- Carries one motor of a quadcopter. Datum: frame centre, u outward along the arm, v across, mm.
- Two plates clamp it top and bottom out to u 66, with M3 screws at (57, 0) and (35, -5).
- An M3 board screw at (21.5, 1.5) stays in place when the arm is pulled out lengthwise.
- The root bears on a 12 square key at the centre, turned 41° to the arm, and must keep to its own quarter between the neighbouring roots.
- Motor at u 210: four M3 on a 19 circle, at 45° to the arm, with an 8 opening under the shaft.
- A soft guard pushes on from outside. Its socket is 6.8 wide and ends 25.1 beyond the motor's axis; ribs 6.2 apart stand 17 to 19 beyond it.
- Thrust 35 N upward at the motor.
- Two places are mirror images of the other two; one spare should fit all.
- 2,000 a year.

Thrust bends the arm most where it leaves the plates, 144 mm from the motor. Routed from 7 mm woven carbon fibre laminate and 15 mm wide there, it sees 35 x 144 / 122.5 = 41 MPa, against about 400 MPa for the sheet along its fibres. At the outer screw's hole it is at most 52 MPa. It narrows to 13 mm towards the motor, where the moment is small.

Stiffness decides the sheet. Phenolic laminate, good for about 100 MPa, is strong enough but too soft to fly: at about 7 GPa, full thrust lifts the motor 35 x 144³ / (3 x 7,000 x 429) = 12 mm and tips it 7°. The carbon fibre sheet is laid with one fibre direction along the arm: at about 50 GPa that leaves 1.6 mm and 1°.

Every cut goes straight through, so the arm can be turned over and one shape serves both hands. A 4 mm slot, open at the root, straddles the board screw and lets the arm slide out past it. The root's end is cut to the frame's axes, with a notch for the key and 0.1 mm of play.

The motor pad is waisted between its screw pairs and keeps over 3 mm of sheet outside the holes. Beyond it a tongue, 7 mm over its barbs and 5.8 mm behind them, takes the guard.

CAD program (build123d, mm):

```python
"""Arm. One shape for all four arms; two are turned over. With its two screws out and the stack screw eased from below, an arm draws out lengthwise."""

import math
from build123d import *

M3_CLEAR = 3.2
FIT = 0.1  # play at the faces where arms and key butt
ARM_T = 7  # woven carbon fibre laminate, one fibre direction along u
DIAGONAL = 420
REACH = DIAGONAL / 2
ARM_ANGLE = 41  # from the cross axis
EAR_U = 66
SHANK_W, NECK_W, NECK_L = 15, 13, 17
ROOT_U, ROOT_V, BUTT_X, BUTT_Y = 37, 10, 14, 10  # root between the plates
OUTER_SCREW, INNER_SCREW = (57, 0), (35, -5)
FORK_W, ROUTED_R = 4, 1.8  # the root straddles a stack screw
PAD_W, PAD_WAIST, PAD_LOBE = 25, 21, 8
MOTOR_PCD, MOTOR_RELIEF = 19, 8  # 19 x 19 M3 pattern of a 3115 motor, measured across the centre, and the opening under its shaft
TONGUE_START, TONGUE_END, TONGUE_W, TONGUE_SHOULDER = 15, 25, 7, 13  # carries the guard
BARB, BARB_AT, BARB_RAMP = 0.6, 20, 1  # on each edge of the tongue
KEY_W = 12
STACK_PITCH = 30.5  # flight stack, M3


def on_arm(u, v, angle=ARM_ANGLE):
    """A point of the right rear arm in the frame's plan."""
    c, s = math.cos(math.radians(angle)), math.sin(math.radians(angle))
    return u * c - v * s, u * s + v * c


def in_arm(x, y):
    """A point of the frame's plan along and across the right rear arm."""
    return on_arm(x, y, -ARM_ANGLE)


def pair(x, y):
    return [(x, y), (-x, y)]


def four(x, y):
    return pair(x, y) + pair(x, -y)


def both_edges(half):
    """A whole outline from its half on the +y side."""
    return [(x, -y, r) for x, y, r in half] + half[::-1]


def outline(corners, plane=Plane.XY):
    """A sketch through corners given as x, y, radius."""
    with BuildSketch(plane) as sketch:
        Polygon(*[c[:2] for c in corners], align=None)
        for x, y, r in corners:
            if r:
                fillet(sketch.vertices().sort_by_distance((x, y, 0))[0], r)
    return sketch.sketch


STACK_SCREWS = four(STACK_PITCH / 2, STACK_PITCH / 2)

key, neck, (stack_u, stack_v) = KEY_W / 2 + FIT, TONGUE_W / 2 - BARB, in_arm(*STACK_SCREWS[0])
root = [(*in_arm(FIT, BUTT_Y), 0), (*in_arm(FIT, key), 0.5), (*in_arm(key, key), 0),
        (*in_arm(key, FIT), 0.5), (*in_arm(BUTT_X, FIT), 0), (ROOT_U, -ROOT_V, 20)]
limb = [(EAR_U, SHANK_W / 2, 0), (REACH - NECK_L, NECK_W / 2, 12), (REACH - PAD_LOBE, PAD_W / 2, 4),
        (REACH, PAD_WAIST / 2, 10), (REACH + PAD_LOBE, PAD_W / 2, 4), (REACH + TONGUE_START, TONGUE_SHOULDER / 2, 0)]
tongue = [(TONGUE_START, neck, ROUTED_R), (BARB_AT - BARB_RAMP, neck, ROUTED_R), (BARB_AT, TONGUE_W / 2, 0), (TONGUE_END, TONGUE_W / 2, 2)]
with BuildPart() as arm:
    extrude(outline(root + both_edges(limb + [(REACH + u, v, r) for u, v, r in tongue])), ARM_T, dir=(0, 0, 1))
    with BuildSketch(), Locations((stack_u / 2, stack_v)):
        RectangleRounded(stack_u + FORK_W, FORK_W, ROUTED_R)
    extrude(amount=ARM_T, mode=Mode.SUBTRACT)
    with Locations(OUTER_SCREW, INNER_SCREW):
        Hole(M3_CLEAR / 2)
    with Locations((REACH, 0)):
        Hole(MOTOR_RELIEF / 2)
        with PolarLocations(MOTOR_PCD / 2, 4, 45):
            Hole(M3_CLEAR / 2)

result = arm.part
```
